- Core of a buffer that stops a robot's slewing axis when it overruns. Three sit in each robot: one in the turning part, two in the base. 1,200 a year.
- Datum: the face of the iron casting that holds it.
- The casting has a bored hole of 30 mm, 28 mm deep.
- A polyurethane sleeve, 64 mm outside and 26 mm long, is stretched over the part that stands out. Its bore is 29.5 mm as delivered.
- In a crash at full speed the sleeve is struck from the side with about 45 kN, centred up to 17 mm from the casting's face.
- Nothing may stand out beyond the sleeve, as other parts pass there.
- It should outlast its sleeve, which is renewed after a crash.

A plain cylinder does this job: 54 mm long, 28 in the casting and 26 under the sleeve, flush with the sleeve's end. One diameter for both means that it can be turned from bar and ground centreless, with no step to crack.

It measures 30.03 mm, so it is pressed into its hole and needs no screw. The chamfers of 1.5 mm at both ends start it in the hole and help the sleeve over the edge. Either end can go in first.

Bending at the casting's face is 45 kN x 17 mm / 2,650 mm³ = 289 MPa. 42CrMo4, hardened and tempered tough, stays elastic there and would bend before it snapped.

The hole is the weaker side. At its edge the pressure reaches about 410 MPa, so a full crash can bed the pin in, and its seat has to be checked when the sleeve is renewed.

The part in build123d (millimetres):

```python
"""Axis 1 stop pin, drawn along z from its end at the bottom of the hole; the casting's face is at z = 28."""

from types import SimpleNamespace as Sizes
from build123d import *

PRESS = 0.03
EDGE = 0.5
STOP_1 = Sizes(piece="Axis 1 stop pin", at=(143, 0), face=16, boss=62, pin=(30, 54), depth=28, bare=0, sleeve=(30, 64, 26))


def revolved(points):
    with BuildPart() as body:
        revolve(Face(Wire.make_polygon([(r, 0, z) for r, z in points])), Axis.Z)
    return body.part


def turned(start, outside, inside=(), edge=EDGE):
    """A turned blank along z. outside and inside are steps from start, (diameter, up to) or for a cone (first, last diameter, up to);
    outer corners are chamfered."""
    def chain(steps):
        ends = [end for step, low in zip(steps, [start] + [s[-1] for s in steps]) for end in ((step[0] / 2, low), (step[-2] / 2, step[-1]))]
        return [end for end, last in zip(ends, [None] + ends) if end != last]
    corners = chain(outside) + chain(inside or [(0, outside[-1][-1])])[::-1]
    points = []
    for before, here, after in zip(corners[-1:] + corners, corners, corners[1:] + corners[:1]):
        come, go = Vector(here) - Vector(before), Vector(after) - Vector(here)
        if here[0] and edge and come.cross(go).Z > 0.95 * come.length * go.length and min(come.length, go.length) > 1.5 * edge:
            points += [tuple(Vector(here) - come.normalized() * edge)[:2], tuple(Vector(here) + go.normalized() * edge)[:2]]
        else:
            points.append(here)
    return revolved(points)


stop = STOP_1

(d, length), seat = stop.pin, stop.sleeve[0]

result = turned(0, [(d + PRESS, stop.depth + stop.bare - 5), (d + PRESS, seat, stop.depth + stop.bare), (seat, length)] if stop.bare else [(d + PRESS, length)], edge=1.5)
```
